This part joins the five digits of a robotic hand to its wrist. 20 a year, dry indoor use.

Datum: x to the fingertips, y to the thumb, z out of the back (mm).
- Digit feet, as centre x, y; height; heading: index 83.0, 28.7; -23.1; 3°. Middle 85, 9.5; -14.1; 0°. Ring 82.0, -9.5; -14.1; -4°. Little 62.6, -29.2; -15.1; -7°. Thumb 37.4, 7.7; -12.9, hanging below; 72°.
- Each foot has M2 threads at (-3, -5), (3, 5) and 2 mm dowels at (3, -5), (-3, 5) along its heading; y reversed for the thumb.
- Wrist block: underside z -5.9, M3 threads at (11, -5.5), (11, 7.5).
- M2 fixings: (22.5, 16.5), (39, -2), (20, 12), (56, -12), (72, 0), (58, 14).
- 2.2 mm shell screws from below: (23, 23), (60, 0.2), (21.8, -25.6), (47, -17.5).
- The thumb's plug passes near (23, 0).
- Load: 15 N per fingertip, all four fingers together, up to x 203.

Five feet at four heights must keep their places to each other, so I make one stepped piece instead of screwed plates. At 20 a year it is milled from 6061-T6 plate, from both sides. Every dowel hole runs right through, so all ten can be reamed from one side.

The landings are 3 mm thick, and the one shared by middle and ring finger is 5 mm behind x 68. A web 3 mm thick drops 9 mm to the index landing.

The rear deck is weakest beside the 8.5 x 14.5 mm window for the thumb's plug. Four fingers at 15 N give at most 60 N x 180 mm = 10.8 N m there. A plain 3 mm deck would see about 220 MPa, close to yield. A 7 mm spine between y -15.5 and 19 brings it to about 65 MPa, and its top is the wrist block's seat. The digits' screw holes are countersunk, so the heads lie flush.

CAD program (CadQuery, mm):

```python
"""Palm frame. A stepped plate: a rear deck with the thumb under it, and three landings for the fingers, of which the middle and ring fingers share one."""

import cadquery as cq

KNUCKLES = {"index": (98, 29.5, -9, 3), "middle": (100, 9.5, 0, 0), "ring": (97, -10.5, 0, -4), "little": (77.5, -31, -1, -7), "thumb": (42, 22, -27, 72)}  # x, y, z, fan
LINK = 15
WALL = 0.8
LARGE_CENTRES, LARGE_MOTOR = 8.3, 10
BASE_TUBE = LARGE_MOTOR / 2 + WALL
FOOT = LARGE_CENTRES + BASE_TUBE
FOOT_HOLES = ((-3, -5), (3, 5))
FOOT_DOWELS = ((3, -5), (-3, 5))
DOWEL_HOLE = 2.02
SHELL_POSTS, PANEL_POSTS = ((23, 23), (60, 0.2)), ((21.8, -25.6), (47, -17.5))
COVER_POSTS = ((20, 12), (56, -12), (72, 0), (58, 14))
SPINE_T, SPINE_Y, BELLY_T, BELLY_END = 7, (-15.5, 19), 5, 68  # the frame is thicker where the fingers bend it most
FRAME_T, FORK_HOLE, FORK_SINK, POST_HOLE, M3_HOLE = 3, 2.2, 4.5, 2.4, 3.4
DECK = KNUCKLES["thumb"][2] + FOOT  # underside of the frame's rear deck
WRIST_Y = 1
WRIST_X = (-4, 3, 18)
WRIST_BOLTS = ((11, WRIST_Y - 6.5), (11, WRIST_Y + 6.5))
CONTROLLER_AT = (35, 3)
CONTROLLER_HOLES = ((-12.5, 13.5), (4, -5))
DECK_PLAN = ((WRIST_X[1], -10), (14, -10, 2), (18.5, -28.6, 3), (25, -28.6, 2), (28, -16, 3), (48, -14), (48, 3, 2), (51, 5), (51, 19), (33, 19, 3), (27, 26, 2), (19.5, 26, 2), (15, 14, 3), (WRIST_X[1], 14))
RISER_PLAN = ((38.5, -14.95), (48, -14), (48, 3, 2), (51, 5), (51, 19), (49.5, 19))
MIDDLE_LANDING = ((38.5, -14.95), (42, -20, 2), (70, -20), (72, -18.5, 3), (87, -18.5, 2), (91, 3), (91, 16), (89, 20.5), (50, 20.5), (49.5, 19))
LITTLE_LANDING = ((52, -16), (52, -33, 2), (56, -37, 2), (68.5, -37, 2), (70, -20), (70, -16))
INDEX_LANDING = ((64, 17.5), (89, 17.5), (89, 20.5), (89, 36.4, 2), (81, 36.4, 3), (64, 31, 2))
INDEX_WEB, THUMB_LEAD_WINDOW = (64, 89, 17.5, 20.5), (18.5, 27, -7, 7.5, 2)


def outline(*corners):
    """A polygon; a third number rounds its corner."""
    points = [c[:2] for c in corners]
    sketch = cq.Sketch().polygon(points + points[:1])
    for x, y, radius in (c for c in corners if len(c) == 3):
        sketch = sketch.vertices(cq.selectors.NearestToPointSelector((x, y, 0))).fillet(radius).reset()
    return sketch


def panel(x0, x1, y0, y1, radius=None):
    return outline(*[(x, y, radius) if radius else (x, y) for x, y in ((x0, y0), (x1, y0), (x1, y1), (x0, y1))])


def pad(sketch, start, end):
    """Extrudes a sketch between two heights."""
    return cq.Workplane("XY", origin=(0, 0, start)).placeSketch(sketch).extrude(end - start)


def knuckle(digit):
    """The bend axis of a digit in the hand; the thumb's fork hangs upside down."""
    x, y, z, fan = KNUCKLES[digit]
    return cq.Location((x, y, z), (0, 0, 1), fan) * cq.Location((0, 0, 0), (1, 0, 0), 180 if digit == "thumb" else 0)


def foot_screws(digit):
    """The plane in the frame where the heads of a fork's two screws lie, z out of the head."""
    depth = FOOT + (SPINE_T if digit == "thumb" else FRAME_T)
    return cq.Workplane(cq.Plane(knuckle(digit) * cq.Location((-LINK, 0, -depth), (1, 0, 0), 180)))


def foot_dowels(digit):
    """Where a fork's two dowels leave the frame, in plan."""
    return [(knuckle(digit) * cq.Location((x - LINK, y, -FOOT))).toTuple()[0][:2] for x, y in FOOT_DOWELS]


CONTROLLER_POSTS = [(CONTROLLER_AT[0] + x, CONTROLLER_AT[1] + y) for x, y in CONTROLLER_HOLES]

index, little = (KNUCKLES[d][2] - FOOT for d in ("index", "little"))
spine = pad(outline(*DECK_PLAN), DECK, DECK + SPINE_T).intersect(pad(panel(0, BELLY_END, *SPINE_Y), DECK, DECK + SPINE_T))
belly = pad(outline(*MIDDLE_LANDING), -FOOT - BELLY_T, -FOOT).intersect(pad(panel(0, BELLY_END, -50, 50), -FOOT - BELLY_T, -FOOT))

frame = (
    pad(outline(*DECK_PLAN), DECK, DECK + FRAME_T)
    .union(spine)
    .union(pad(outline(*RISER_PLAN), -FOOT, DECK))
    .union(pad(outline(*MIDDLE_LANDING), -FOOT - FRAME_T, -FOOT))
    .union(belly)
    .union(pad(outline(*LITTLE_LANDING), little - FRAME_T, little))
    .union(pad(panel(*INDEX_WEB), index, -FOOT))
    .union(pad(outline(*INDEX_LANDING), index - FRAME_T, index))
)

for digit in KNUCKLES:
    # seen from the heads, y is reversed
    frame = (
        frame.copyWorkplane(foot_screws(digit))
        .pushPoints([(x, -y) for x, y in FOOT_HOLES])
        .cskHole(FORK_HOLE, FORK_SINK, 90, depth=SPINE_T)
    )

frame = (
    frame.cut(pad(panel(*THUMB_LEAD_WINDOW), -2 * FOOT, 0))
    .copyWorkplane(cq.Workplane("XY"))
    .pushPoints([point for digit in KNUCKLES for point in foot_dowels(digit)])
    .hole(DOWEL_HOLE)
    .pushPoints(WRIST_BOLTS)
    .hole(M3_HOLE)
    .pushPoints([*SHELL_POSTS, *PANEL_POSTS])
    .hole(POST_HOLE)
    .pushPoints([*COVER_POSTS, *CONTROLLER_POSTS])
    .hole(2)  # M2
)

result = frame
```
